A window in a robot's forearm gives access to the wrist's cables. Its cover also carries their sockets. Datum: a point on the window's centreline; x toward the wrist, y across.

- Flat boss: x -3 to 169, y ±50, rounded at the near end, narrowing to a tab about 42 mm wide from x 147.
- Window: x 14 to 134, y ±35, rounded at the near end, with cut corners at the far one.
- M4 threads: (7, 0), (45, ±41), (105, ±41), (158, ±10). A 1 mm gasket lies between.
- Sockets: one M20 x 1.5 with a 23 mm hexagon, one M16 x 1.5 with a 19 mm hexagon; their tails reach inside.
- Three M12 x 1.5 ports for a tool's air and signal lines.
- Plugs are screwed on by hand; IP40.
- 300 a year.

Five fittings screw into this cover, so thread length sets its thickness. At a pitch of 1.5 mm, 8 mm gives five full turns; thin sheet would need a nut behind each fitting. I mill it from 6061-T6 plate, which is light and taps cleanly.

The outline follows the boss about 3 mm inside its edge, 166 mm long and 94.5 mm wide, with the narrow tab at the wrist end. Seven 4.5 mm holes match the threads. The outer edge has a 1.5 mm chamfer.

The two sockets sit toward the wrist, at (110, 20) and (114, -6), which keeps their leads short. They are 26 mm apart, so their hexagons clear each other by about 2 mm at the corners. The air ports lie at (40, ±23) and the signal port at (107, -27). All five open into the window.

The part in FreeCAD (millimetres):

```python
"""Oval cover. Its x is 640 more than the brief's; z = 0 is the face on the gasket."""

import math

import FreeCAD as App
import Part
from FreeCAD import Vector

CLEAR = {3: 3.4, 4: 4.5, 5: 5.5, 6: 6.6, 8: 9, 10: 11, 12: 13.5, 20: 22}

OVAL_T = 8
OVAL = [(640, -48, 47), (766, -46, 25), (787, -19, 10), (806, -17, 6), (806, 17, 6), (787, 19, 10), (766, 46, 25), (640, 48, 47)]
OVAL_SCREWS = ((647, 0), (685, 41), (685, -41), (745, 41), (745, -41), (798, 10), (798, -10))
OVAL_SOCKETS = ((750, 20), (754, -6))  # for the power and encoder leads of the motor in the wrist
TOOL_PORT, AIR_PORTS, SIGNAL_PORT = 12, ((680, -23), (680, 23)), (747, -27)  # plugged until a tool's lines are fitted


def outline(points):
    """A face through corners (u, v, radius), rounded."""
    arcs = []
    for i, (u, v, radius) in enumerate(points):
        corner = Vector(u, v, 0)
        back = (Vector(*points[i - 1][:2], 0) - corner).normalize()
        ahead = (Vector(*points[(i + 1) % len(points)][:2], 0) - corner).normalize()
        half = back.getAngle(ahead) / 2
        reach = radius / math.tan(half)
        middle = (back + ahead).normalize() * (radius / math.sin(half) - radius)
        arcs.append((corner + back * reach, corner + middle, corner + ahead * reach))
    edges = []
    for i, (start, middle, end) in enumerate(arcs):
        edges.append(Part.LineSegment(arcs[i - 1][2], start).toShape())
        edges.append(Part.Arc(start, middle, end).toShape())
    return Part.Face(Part.Wire(edges))


def drill(shape, patterns):
    """Cut through holes, given as (places, diameter), in the cover."""
    cutters = [Part.makeCylinder(d / 2, OVAL_T + 1, Vector(x, y, -0.5)) for at, d in patterns for x, y in at]
    return shape.cut(cutters)


SOCKET_THREADS = {"power": 20, "encoder": 16}
OVAL_HOLES = {
    "screws": (OVAL_SCREWS, CLEAR[4]),
    # tapped 1.5
    **{lead: ((at,), d) for (lead, d), at in zip(SOCKET_THREADS.items(), OVAL_SOCKETS)},
    "tool ports": ((*AIR_PORTS, SIGNAL_PORT), TOOL_PORT),
}

cover = outline(OVAL).extrude(Vector(0, 0, OVAL_T))
cover = cover.makeChamfer(1.5, [e for e in cover.Edges if e.CenterOfMass.z > OVAL_T - 0.01])
cover = drill(cover, OVAL_HOLES.values())

result = cover
Part.show(result)
```
